Two of the motors in a drone's camera unit sit in round cups, with an angle sensor and its circuit board at the open back. A lid has to keep fingers, grit and splashes off them.
- The cup is 44 mm across outside and 39 mm inside.
- It has four bosses for 2.2 mm thread-forming screws on a 37 mm circle, at 45° to the cup's axes. The screws' heads are 4.2 mm across.
- Wires inside come to within about 1 mm of the cup's rim.
- The cable comes in through a notch in the cup's wall, 5.2 mm wide and 8.5 mm deep from the rim. Its wires lie about 5 mm below the rim. On one of the two cups the notch is 10.5 mm deep and runs on into a duct, flush with the rim, which ends 30 mm from the cup's axis and is open at the back and along its outer side.
- No load but handling. Every gram upsets the camera's balance.
- Opened for service now and then.

With wires almost at the rim, nothing may reach into the cup, so the inside stays flat and the lid is a plain disc. It matches the cup's 44 mm, which leaves no step to catch on, except across the end of the duct, where its chamfered edge stands 1.5 mm proud.

I sinter it in PA12. At 1.5 mm it weighs a little over 2 g and is stiff enough across 39 mm for a finger's push. An aluminium disc of that thickness would weigh about 6 g, all of it at the far end of the motor, where it costs most in balance.

The four holes are 2.5 mm, an easy fit for the 2.2 mm screws, whose heads end 1.4 mm inside the edge. A 0.6 mm chamfer runs round the outer rim and still clears them. There is no groove for a seal, and the lid alone does not keep grit and splashes out. It leaves the cable's notch open between lid and wires, 5.2 mm wide and about 5 mm high, and on the cup with the duct another 5.2 x 8 mm lies open beside the lid. So before the lid is screwed on, I have the notch filled with neutral-cure silicone, under the wires as well as over them, through the 2.5 mm of the cup's wall and flush with the rim, and left a day to set. The duct then leads only to a closed notch. The filling adds less than 0.2 g to a cup. It keeps grit and splashes off, stays in place when the lid comes off and can be cut out if the cable must be changed, but it is not watertight.

The part in FreeCAD (millimetres):

```python
"""Drive cover. Before it goes on, the cup's cable notch is filled round the wires with neutral-cure silicone."""

import FreeCAD as App
import Part
from FreeCAD import Vector
from math import cos, radians, sin

CUP_D = 44
COVER_T = 1.5
COVER_PCD = 37


def polar(radius, angle):
    return radius * cos(radians(angle)), radius * sin(radians(angle))


COVER_SCREWS = [polar(COVER_PCD / 2, a) for a in range(45, 360, 90)]

cover = Part.makeCylinder(CUP_D / 2, COVER_T, Vector(0, 0, -COVER_T))
cover = cover.makeChamfer(0.6, [min(cover.Edges, key=lambda e: e.CenterOfMass.z)])
holes = [Part.makeCylinder(1.25, COVER_T + 2, Vector(x, y, -COVER_T - 1)) for x, y in COVER_SCREWS]
cover = cover.cut(holes)

result = cover
Part.show(result)
```
